The nose of a model aircraft's propeller should be a smooth, blunt-tipped cover that is also the nut. Measure from the propeller hub's front face.

- Stud: M6 × 1, right-hand, standing out 5.8 to 11.3 mm, depending on the hub.
- Clamp the hub with 800 N, square to the axis. The smallest supplied hub has a 10.5 mm land to press on.
- The owner tightens it to 1 N m with a plain 3 mm bar.
- It spins at up to 14,800 rpm, so it must run true.
- The complete motor may be 100 mm long, which leaves 25.3 mm in front of the thickest hub.
- 5,000 a year; grass and dust outdoors.

Nut and cover in one piece means one solid turned part. 6061-T6 keeps it light and its thread holds 800 N easily. The nose is turned first; seat and thread then follow in one chucking, so they are square to each other.

The M6 thread is 12.5 mm deep, so the longest stud, 11.3 mm, cannot bottom before the hub is clamped. The shortest still engages 4.8 mm of full thread, after 1 mm is lost to the chamfers.

A 3 mm cross hole, 14.5 mm from the seat, takes the bar. It lies beyond the thread, and the tap drill runs into it. The nose is still 8.7 mm thick there.

The body is 15 mm across, with a 16.6 mm bead at the seat, which more than covers the land. In front it follows an arc of 23 mm radius to a 1 mm tip radius, so there is no sharp point. The length comes to 19.5 mm.

CAD program (FreeCAD, mm):

```python
"""Spinner."""

import math
import FreeCAD as App
import Part
from FreeCAD import Vector

LEAD_IN = 0.3
STUD_D, STUD_PITCH = 6, 1  # M6, for propellers with a 6 mm bore and hubs of 3.5 to 9 mm
SPINNER_D = 15
BEAD_D, BEAD_R, BEAD_AT, BEAD_END = 16.6, 0.9, 0.8, 1.3
SPINNER_SEAT_D, BEAD_END_D = (BEAD_D - 2 * BEAD_R + 2 * math.sqrt(BEAD_R ** 2 - (z - BEAD_AT) ** 2) for z in (0, BEAD_END))
CONE_END, OGIVE_AT = 2.4, 2.9
OGIVE_R, TIP_R = 23, 1
TOMMY_D, TOMMY_AT, TOMMY_ANGLE = 3, 14.5, 106
SPINNER_TAP_L, SPINNER_DRILL_L = 12.5, TOMMY_AT  # the tap's hole opens into the cross hole


def polar(radius, angle):
    return radius * math.cos(math.radians(angle)), radius * math.sin(math.radians(angle))


def spinner_nose():
    """Where the ogive meets the tip's radius, as (radius, z), and the spinner's length."""
    back = OGIVE_R - SPINNER_D / 2
    rise = math.sqrt((OGIVE_R - TIP_R) ** 2 - back ** 2)
    share = OGIVE_R / (OGIVE_R - TIP_R)
    return (back * share - back, OGIVE_AT + rise * share), OGIVE_AT + rise + TIP_R


def polyline(*points):
    """Straight lines through (radius, z) points."""
    return Part.makePolygon([Vector(r, 0, z) for r, z in points])


def arc(*points):
    """An arc through three (radius, z) points."""
    return Part.Arc(*[Vector(r, 0, z) for r, z in points]).toShape()


blend, length = spinner_nose()
core = (STUD_D - STUD_PITCH) / 2

# Points halfway along the ogive and the tip's radius
sweep = math.degrees(math.asin((blend[1] - OGIVE_AT) / OGIVE_R))
r, z = polar(OGIVE_R, sweep / 2)
ogive_mid = (SPINNER_D / 2 - OGIVE_R + r, OGIVE_AT + z)
r, z = polar(TIP_R, (sweep + 90) / 2)
tip_mid = (r, length - TIP_R + z)

profile = Part.Wire([
    polyline((0, length), (0, SPINNER_DRILL_L), (core, SPINNER_DRILL_L), (core, SPINNER_TAP_L), (STUD_D / 2, SPINNER_TAP_L),
             (STUD_D / 2, LEAD_IN), (STUD_D / 2 + LEAD_IN, 0), (SPINNER_SEAT_D / 2, 0)),
    arc((SPINNER_SEAT_D / 2, 0), (BEAD_D / 2, BEAD_AT), (BEAD_END_D / 2, BEAD_END)),
    polyline((BEAD_END_D / 2, BEAD_END), (SPINNER_D / 2, CONE_END), (SPINNER_D / 2, OGIVE_AT)),
    arc((SPINNER_D / 2, OGIVE_AT), ogive_mid, blend),
    arc(blend, tip_mid, (0, length)),
])
spinner = Part.Face(profile).revolve(Vector(0, 0, 0), Vector(0, 0, 1), 360)

# Cross hole for a tommy bar
spinner = spinner.cut(Part.makeCylinder(TOMMY_D / 2, SPINNER_D, Vector(*polar(-SPINNER_D / 2, TOMMY_ANGLE), TOMMY_AT),
                                        Vector(*polar(1, TOMMY_ANGLE), 0)))

result = spinner
Part.show(result)
```
